- Pushes and pulls a walking robot's foot up and down from a crank on the shank.
- Datum: the middle of the upper ball joint, leg upright and foot level.
- Both ball bores point sideways. The lower ball's middle lies 32 mm to the side along them, and 185.8 mm away square to them, almost straight down.
- Each end takes a bought rod end with an M8 male stud and a lock nut. The rod begins 19 mm from the ball's middle, and 11 mm of stud goes into it.
- The balls swivel by up to 32° from square. The foot also rolls 25° either way.
- Load: up to 1.65 kN, in both directions.
- In the open on the front of the leg, indoors and dry.
- Make 100 a year.

A straight rod would lean 9.8° between the balls. With 25° of foot roll, the lower joint would need about 35°, more than its 32°. I therefore crank the rod so that both ends stay parallel to the leg.

It is 12 mm stainless 304 bar, bent twice by 23° in opposite directions on a 60 mm radius. The bare steel needs no coat. Straights of 32 mm above and 16 mm below hold the M8 threads, each 13 mm deep for 11 mm of stud.

The crank moves the rod's axis up to 9.5 mm off the line of force. At 1.65 kN that is 15.7 N m, or 93 MPa in bending. With 15 MPa of direct stress the total is about 107 MPa, roughly half of annealed 304's yield strength.

The part in CadQuery (millimetres):

```python
"""Ankle pitch rod. Cranked from the inner side of the shank to the middle of the instep.

The origin is the middle of the rod's upper end face, 19 mm below the upper ball's middle; z points up, x to the lower ball's side.
"""

import math
import cadquery as cq

PITCH = {2: 0.4, 2.5: 0.45, 3: 0.5, 4: 0.7, 5: 0.8, 6: 1, 8: 1.25}  # ISO metric coarse
ROD_STUD = (12, 11)  # from the ball's middle to its thread; its length in the rod
PITCH_STUD = 8
PITCH_ROD = (12, 32, 60, 23, 57.5, 16)  # diameter, upper straight, bend radius, bend, slant, lower straight


def sin(angle):
    return math.sin(math.radians(angle))


def cos(angle):
    return math.cos(math.radians(angle))


def tapped(body, face, m, depth):
    """A blind thread at its major diameter in the middle of a face, drilled three pitches deeper."""
    drill = round(m - PITCH[m], 1) if m > 2.5 else m - PITCH[m]
    return (
        body.faces(face)
        .workplane(centerOption="CenterOfMass")
        .cboreHole(drill, m, depth, depth + 3 * PITCH[m])
    )


d, upper, radius, bend, slant, lower = PITCH_ROD
arc = (radius * (1 - cos(bend)), -radius * sin(bend))
path = (
    cq.Workplane("XZ")
    .moveTo(0, 0)
    .line(0, -upper)
    .tangentArcPoint(arc)
    .line(slant * sin(bend), -slant * cos(bend))
    .tangentArcPoint(arc)
    .line(0, -lower)
)
rod = cq.Workplane("XY").circle(d / 2).sweep(path)
for face in (">Z", "<Z"):
    rod = tapped(rod, face, PITCH_STUD, ROD_STUD[1] + 2)

result = rod
```
